An overload clutch in a hoist squeezes one driven disc between two friction rings. The disc is what we need from you. The rings are 54 mm across with a 20.3 mm bore, and a spring presses them with 209 N. The disc turns about a 20 mm sleeve and has a 4 mm space between the rings.

Three 6 mm pins on the motor's side drive it. They are evenly spaced, 32.5 mm from the axis, and parallel to it. The fitter pushes the motor on without seeing them, so they should find their way at many angles. The disc must also slide along the pins as the rings wear. The clutch slips at 3.1 Nm, rarely and briefly. Keep within 45 mm of the axis. 150 a year, running dry.

At 3.1 Nm each of the three pins pushes with only 3.1 / (3 x 0.0325) = 32 N, so strength is no issue. Flat faces, wear and blind fitting decide the disc.

It is 4 mm thick and 80 mm across, laser-cut from bright C45 plate, whose faces are smooth enough for the friction rings as they come. The bore is 20.3 mm, free on the 20 mm sleeve.

Six holes instead of three let the pins enter every 60 degrees. At 6.4 mm they leave 0.2 mm round each pin, so the disc slides and forgives a small offset between the two shafts. Countersinks of 9.4 mm on the motor's side guide the pins in. Their inner edge lies 27.8 mm from the axis, just outside the 27 mm radius of the rings. The holes are drilled, because a pin slides better in them than in a laser-cut edge.

The model, in build123d:

```python
"""Clutch disc."""

import math
from collections import namedtuple
from build123d import *

CLUTCH_T = 4
CLUTCH_D = 78
CLUTCH_PINS = 32.5
CLUTCH_SLEEVE = 20
PITCH = {3: 0.5, 4: 0.7, 5: 0.8, 6: 1, 8: 1.25, 10: 1.5, 12: 1.75, 16: 2, 20: 1.5, 25: 1.5, 36: 1.5}
ON_BASE = (Align.CENTER, Align.CENTER, Align.MIN)
Z = Vector(0, 0, 1)
Bore = namedtuple("Bore", "at along d depth kind sink", defaults=("drill", 0))  # kind: drill, ream, dowel, tap or blind tap


def facing(point, way):
    """A place at a point, with its Z along a direction."""
    return Plane(origin=Vector(point), z_dir=way).location


def pilot_depth(bore):
    """How deep a hole is drilled: past the thread or the reamed length if it is blind."""
    return bore.depth + {"blind tap": 3 * PITCH.get(bore.d, 0), "dowel": 1}.get(bore.kind, 0)


def drill(bores):
    """Cuts holes in the piece that is being built. Threads are plain, at the major diameter."""
    for bore in {b[2:]: b for b in bores}.values():
        with Locations(*[facing(b.at, b.along) for b in bores if b[2:] == bore[2:]]):
            Cylinder(bore.d / 2, bore.depth, align=ON_BASE, mode=Mode.SUBTRACT)
            if pilot_depth(bore) > bore.depth:
                Cylinder((bore.d - (PITCH[bore.d] if "tap" in bore.kind else 0.2)) / 2, pilot_depth(bore), align=ON_BASE, mode=Mode.SUBTRACT)
            if bore.sink:
                Cone(bore.sink / 2, bore.d / 2, (bore.sink - bore.d) / 2, align=ON_BASE, mode=Mode.SUBTRACT)


def ring_of(radius, count, start=0, about=(0, 0)):
    return [(about[0] + radius * math.cos(a), about[1] + radius * math.sin(a)) for a in (math.radians(start + 360 * k / count) for k in range(count))]


def rod(d, z0, z1, at=(0, 0), mode=Mode.ADD):
    """A cylinder along Z in the piece that is being built."""
    with Locations((*at, min(z0, z1))):
        Cylinder(d / 2, abs(z1 - z0), align=ON_BASE, mode=mode)


CLUTCH_DISC_BORES = [Bore((x, y, CLUTCH_T), -Z, 6.4, CLUTCH_T + 1, "drill", 9.4) for x, y in ring_of(CLUTCH_PINS, 6)]

with BuildPart() as part:
    rod(CLUTCH_D + 2, 0, CLUTCH_T)
    rod(CLUTCH_SLEEVE + 0.3, 0, CLUTCH_T, mode=Mode.SUBTRACT)
    drill(CLUTCH_DISC_BORES)

result = part.part
```
